This is the upper and larger of two knobs on one vertical axis under a microscope stage, turned by thumb and finger without looking. Depths are from its top end.

- It transmits up to 0.9 N m to a brass hub, knurled, 15 mm in diameter and 8 mm long from the top end down. The hub has a groove 2 mm wide and 0.5 mm deep round its middle, and a 12 mm bore. The two are never separated.
- A 12 mm barrel runs through the hub to a depth of 14.1 mm. Washers of up to 16 mm follow it.
- From 16.4 mm down sits an 18 mm disc that the user turns. Its locking screw, reached from the side, begins at 17.6 mm and must stay clear.
- The knob below it is 22 mm in diameter; the two must be told apart by touch.
- It is wiped clean, indoors.
- 2,000 a year.

The hub stays in for life, so I mould the knob straight onto it in ABS. The plastic fills the knurl and the groove, which hold it against turning and pulling off. At 0.9 N m the hub's surface sees 0.9/0.0075 = 120 N on about 280 mm², or 0.4 MPa.

The diameter is 28 mm, clearly more than the 22 mm neighbour. The length is 17 mm, so the mouth ends above the disc's locking screw.

Inside it is a hollow drum. The walls are 2.5 mm, which leaves a 23 mm mouth round the washers and the 18 mm disc. A boss with 2 mm of plastic surrounds the hub. Even walls keep sink marks away.

Forty-eight flutes, 0.5 mm deep, run along the mould's pull and give grip. A plain band closes them at the mouth, and 1 degree of draft lets the knob out.

The part in CadQuery (millimetres):

```python
"""Y knob."""

from math import cos, radians, sin, tan
import cadquery as cq

KNOB_WALL, KNOB_DRAFT, FLUTE_DEPTH = 2.5, 1, 0.5
Y_KNOB_D = 28
Y_KNOB_L = 17
Y_FLUTES = 48
Y_HUB_D = 15
Y_HUB_L = 8
HUB_WALL = 2
HUB_GROOVE = (2, 0.5)


def turned(profile):
    """A solid of revolution about z, from (diameter, z)."""
    points = [(d / 2, z) for d, z in profile]
    return cq.Workplane("XZ").polyline(points).close().revolve(360, (0, 0, 0), (0, 1, 0))


def ribbed(d, depth, count):
    """The corners of the section of a fluted knob."""
    corners = []
    for n in range(count):
        for r, step in ((d / 2, -0.15), (d / 2, 0.15), (d / 2 - depth, 0.5)):
            angle = radians((n + step) * 360 / count)
            corners.append((r * cos(angle), r * sin(angle)))
    return corners


def drafted(d, length):
    return d - 2 * length * tan(radians(KNOB_DRAFT))


def grip(d, length, flutes):
    """A fluted, drafted drum with a plain band at its foot, standing on z = 0."""
    drum = (
        cq.Workplane("XY")
        .polyline(ribbed(d, FLUTE_DEPTH, flutes)).close()
        .workplane(offset=length)
        .polyline(ribbed(drafted(d, length), FLUTE_DEPTH, flutes)).close()
        .loft(ruled=True)
    )
    band = turned([(0, 0), (d + 0.1, 0), (drafted(d, KNOB_WALL) + 0.1, KNOB_WALL), (0, KNOB_WALL)])
    return drum.union(band)


def hub(d, top, length):
    """What a knob is moulded round: a drum with a groove at its middle."""
    (width, depth), middle = HUB_GROOVE, top - length / 2
    groove = [(d, middle - width / 2), (d - 2 * depth, middle - width / 2), (d - 2 * depth, middle + width / 2), (d, middle + width / 2)]
    return turned([(0, top - length), (d, top - length), *groove, (d, top), (0, top)])


def knob_core(bore_d, top, hub_d, hub_l):
    """The hollow of a knob, round the boss that holds its hub."""
    web, end, boss = top - KNOB_WALL, top - hub_l, hub_d + 2 * HUB_WALL
    core = turned([(0, 0), (bore_d, 0), (drafted(bore_d, web), web), (boss, web),
                   (drafted(boss, web - end), end), (0, end)])
    return core.edges(">Z").fillet(0.7)


def y_knob_core():
    return knob_core(Y_KNOB_D - 2 * KNOB_WALL, Y_KNOB_L, Y_HUB_D, Y_HUB_L)


result = (
    grip(Y_KNOB_D, Y_KNOB_L, Y_FLUTES)
    .cut(y_knob_core())
    .cut(hub(Y_HUB_D, Y_KNOB_L, Y_HUB_L))
)
```
